One spring mechanism has to swing both contact arms of a 1000 V DC breaker together. This bar links them and insulates them from each other.

Datum, in mm: the bar's axis, midway between the poles, contacts closed; x toward the contacts, y forward, z along the bar.

Bearings: 12.3 bores at z 0, 3.3 wide, and beyond z ±31.3. Side walls at ±34.4.
Arms: 3 thick at z ±18, with a 4.1 pivot hole on the axis and the underside at y −6. Each needs 4° of its own travel against a spring.
Springs: 7 diameter, 12.5 long, pushing 74 N on the arm's tail at x −4, y −12.
Mechanism: two 1.5 mm links, 2.7 either side of z −18, on a 4 mm pin at x 16, y −9. Its steel frame straddles that pole, 26.6 apart inside. The whole mechanism counts as live with that pole: the case and the handle insulate it from the user, and this bar must insulate it from the other pole's arm.

The bar turns 34° to open, for 4,000 operations at load. Make 30,000 a year.

The arms are live at different voltages, so the bar itself must be the insulator. I press it from phenolic, which is stiff and creeps little under springs that push all the time.

Each arm turns on its own steel dowel, pushed in from the bar's end. The bores are 24.6 mm deep and leave 18.8 mm solid in the middle. One long pin would connect the poles.

A block 26 mm wide at each pole fits inside the frame. It has:
- a slot for the arm, 3.4 mm wide at the axis, with a sill that carries the arm when open and leaves it 4° of travel when closed
- a 7.7 mm well for the spring, ending at x 8.5
- slots that keep the links off the arm.

Both blocks have the same form, though only one has a hole for the mechanism's pin. The mould parts through the axis, and slides form the cross holes.

The model, in FreeCAD:

```python
"""Crossbar."""

import FreeCAD as App
import Part
from FreeCAD import Vector
import math

DRAFT = 0.5
POLE = 18
POLES = (-POLE, POLE)  # the mechanism sits over the first
FLOOR = 9
COPPER_T = 2.5
LOOP_H = 10.5
LOOP_Y = FLOOR + COPPER_T / 2
TIP_T = 2
CONTACT_Y = LOOP_Y + LOOP_H + COPPER_T / 2 + TIP_T
ARM_T = 3
SILL_X = 10.5
WELL_X = 8.5
WELL_Y = -12
CROSSBAR = Vector(-12, 32, 0)
DRIVE = Vector(4, 23, 0)
WIPE = 4
STEEL_T = 1.5
DOWEL_HOLE = 4.1
ARM_PIN_L = 24
JOURNAL_D = 12
JOURNAL_L = 68
BLOCK_W = 26
ARM_BORE_L = ARM_PIN_L + 0.6
LOWER_Z = 2.7


def span(z0, z1, y0, y1, start, end):
    """Block from x = start to x = end, its sides drafted inwards on the way."""
    inset = abs(end - start) * math.tan(math.radians(DRAFT))
    wires = []
    for x, d in ((start, 0), (end, inset)):
        wires.append(Part.makePolygon([
            Vector(x, y0 + d, z0 + d),
            Vector(x, y0 + d, z1 - d),
            Vector(x, y1 - d, z1 - d),
            Vector(x, y1 - d, z0 + d),
            Vector(x, y0 + d, z0 + d),
        ]))
    return Part.makeLoft(wires, True, True)


def both_ways(width):
    """Block of this width along z, drafted both ways from x = 0."""
    halves = [span(-width / 2, width / 2, -25, 25, 0, x) for x in (24, -24)]
    return halves[0].fuse(halves[1]).removeSplitter()


def rounded(*corners):
    """Outline through corners (x, y, radius)."""
    points = [Vector(x, y, 0) for x, y, radius in corners]
    edges = []
    ends = []
    for i, (x, y, radius) in enumerate(corners):
        corner = points[i]
        back = (points[i - 1] - corner).normalize()
        ahead = (points[(i + 1) % len(points)] - corner).normalize()
        half = back.getAngle(ahead) / 2
        start = corner + back * (radius / math.tan(half))
        end = corner + ahead * (radius / math.tan(half))
        if radius:
            middle = corner + (back + ahead).normalize() * (radius / math.sin(half) - radius)
            edges.append(Part.Arc(start, middle, end).toShape())
        ends.append((start, end))
    for i in range(len(ends)):
        edges.append(Part.LineSegment(ends[i - 1][1], ends[i][0]).toShape())
    return Part.Face(Part.Wire(Part.sortEdges(edges)[0]))


def crossbar_block():
    """One pole of the crossbar: slotted for the arm, which stops on a sill, and bored for the contact spring."""
    drive = DRIVE - CROSSBAR
    sill = CONTACT_Y + TIP_T - CROSSBAR.y - SILL_X * math.tan(math.radians(WIPE)) - 0.12
    front, back = 24, -9
    outline = rounded((0, 9, 0), (-8, 8.8, 6), (-8, WELL_Y - 5.8, 3), (0, WELL_Y - 6, 0), (drive.x, WELL_Y - 5.6, 5),
                      (drive.x + 7, drive.y, 5), (7, 8.8, 4))
    outline.translate(Vector(0, 0, -BLOCK_W))
    block = both_ways(BLOCK_W).common(outline.extrude(Vector(0, 0, 2 * BLOCK_W))).removeSplitter()

    links = LOWER_Z + STEEL_T + 0.4
    cuts = []
    for half_width, floor, end in ((ARM_T / 2 + 0.4, sill, 0), (links, sill, 4.5), (links, drive.y, SILL_X)):
        cuts.append(span(-half_width, half_width, floor, 15, front, end))
    # a slot for each lower link keeps it off the arm
    for z0, z1 in ((-links, -(LOWER_Z - 0.3)), (LOWER_Z - 0.3, links)):
        cuts.append(span(z0, z1, -25, 0, front, SILL_X))
    slot = ARM_T + 0.55
    cuts.append(span(-slot / 2, slot / 2, -25, 25, back, 0))
    depth = WELL_X - back
    cuts.append(Part.makeCone(7.7 / 2, 7.7 / 2 - depth * math.tan(math.radians(DRAFT)), depth,
                              Vector(back, WELL_Y, 0), Vector(1, 0, 0)))
    for tool in cuts:
        block = block.cut(tool).removeSplitter()
    return block


block = crossbar_block()
crossbar = block.translated(Vector(0, 0, POLES[0])).fuse(block.translated(Vector(0, 0, POLES[1])))
for z, length in ((0, 12), (-JOURNAL_L / 2 + 3, 6), (JOURNAL_L / 2 - 3, 6)):
    journal = Part.makeCylinder(JOURNAL_D / 2, length, Vector(0, 0, z - length / 2))
    crossbar = crossbar.fuse(journal).removeSplitter()

# draft on the journals' ends
crossbar = crossbar.common(both_ways(JOURNAL_L)).removeSplitter()

for side in (1, -1):
    bore = Part.makeCylinder(DOWEL_HOLE / 2, ARM_BORE_L, Vector(0, 0, side * JOURNAL_L / 2), Vector(0, 0, -side))
    crossbar = crossbar.cut(bore)
drive_hole = Part.makeCylinder(DOWEL_HOLE / 2, BLOCK_W + 1,
                               DRIVE - CROSSBAR + Vector(0, 0, -POLE - (BLOCK_W + 1) / 2))
crossbar = crossbar.cut(drive_hole).removeSplitter()

result = crossbar
Part.show(result)
```
